- Close the open outer end of a hollow beam that carries a hoist cylinder on a mining truck, so that mud and stones do not fill it.
- The beam is 250 wide, 450 high and 16 thick, with outside corners of radius 32. Its end is sawn square.
- It is structural steel, and this is the last seam that shuts its inside.
- The cylinder's lugs are on the beam's side; no hoist load passes through its end. Expect knocks from stones.
- Beyond the beam's end there is free space.
- 120 a year.

The end needs a lid, not a structural plate. I laser cut it from 12 mm S355, which takes stones and welds readily to the beam.

It lies on the sawn end and is 234 x 434, so it stays 8 inside the beam's outline all round. That leaves half of the 16 wall as a ledge for a fillet weld, with no edge preparation and nothing standing proud. The corner radius of 24 follows the beam's 32 at the same distance, so the ledge keeps its width round the corners.

Sealing the beam with this seam would trap hot air, which blows through the molten weld. A hole of 18 on the centreline, 200 below the middle, lets it out. It faces sideways near the bottom, away from falling dirt. It stays open, and its lower edge is level with the beam's inside floor, so it drains the beam too. With the hole 40 higher, water and mud that splash in would stand 40 deep and rust the beam. Below the hole 8 of the cap remain, and they lie on the beam's wall.

CAD program (CadQuery, mm):

```python
"""Outrigger cap, drawn in its place on the truck: x to the right, y forward, z up.

The beam's sawn end lies at x = 980, with its middle at y = 2050, z = 715.
"""

import cadquery as cq

OUTRIGGER_Y, OUTRIGGER_Z, OUTRIGGER_END, OUTRIGGER_SIZE = 2050, 715, 980, (250, 450, 16)

w, h, _ = OUTRIGGER_SIZE
cap = (
    cq.Workplane("YZ", origin=(OUTRIGGER_END, OUTRIGGER_Y, OUTRIGGER_Z))
    .rect(w - 2 * 8, h - 2 * 8)
    .extrude(12)
    .edges("|X")
    .fillet(24)
    .faces(">X")
    .workplane(origin=(OUTRIGGER_END, OUTRIGGER_Y, OUTRIGGER_Z - 200))
    .hole(18)  # vent and drain, level with the beam's inside floor
)

result = cap
```
